- Where it goes: between a cast hood and the back of a painting robot's turret. It keeps purge air of up to 10 mbar in and solvent vapour out.
- Datum: centre of the joint, y upward.
- Turret side: a machined face 136 mm square with an opening from x −44 to +44 and y −18 to +40 mm, corners 14 mm in radius.
- Hood side: 136 mm square outside, with a rim only 6 mm wide and a boss in each corner.
- Four M6 screws at x ±55, y ±55 mm.
- The hood comes off for service and goes back on the same joint.
- 200 pieces a year.

A gasket that followed the hood's rim would be a limp frame 6 mm wide, hard to place on an upright face. This one follows the turret's opening instead. It is then 24 mm wide at the sides, 28 mm at the top and 50 mm below, and hangs flat on its four screws.

The outline is the hood's 136 mm square, with 14 mm corners. Holes of 6.6 mm clear the M6 screws and leave 9.3 mm of rubber to the rounded corner.

FKM stands up to hydrocarbon solvents such as xylene, but ketones and esters such as acetone and butyl acetate, common in paint thinners, swell it. Only its thin outer edge meets them here. It is looked over each time the hood is off, and a swollen or cracked one is replaced. A 1 mm sheet, squeezed to 0.8 mm, takes up small errors of the two machined faces. It is cut by water jet, so the off-centre opening costs nothing extra. It must not be cut by laser: burning FKM gives off hydrogen fluoride, which is toxic. The upper and lower margins differ, so a gasket put in upside down shows at once in the opening.

The model, in CadQuery:

```python
"""Hood gasket."""

import cadquery as cq

CLEARANCE = {3: 3.4, 4: 4.5, 5: 5.5, 6: 6.6, 8: 9, 10: 11, 16: 18}
GASKET = 1
HOOD_SPOTS = [(x, y) for x in (-55, 55) for y in (-55, 55)]

window = (
    cq.Workplane("XY")
    .center(0, 11)
    .rect(88, 58)
    .extrude(GASKET)
    .edges("|Z")
    .fillet(14)
)

result = (
    cq.Workplane("XY")
    .rect(136, 136)
    .extrude(GASKET)
    .edges("|Z")
    .fillet(14)
    .cut(window)
    .cut(cq.Workplane("XY").pushPoints(HOOD_SPOTS).circle(CLEARANCE[6] / 2).extrude(GASKET))
)
```
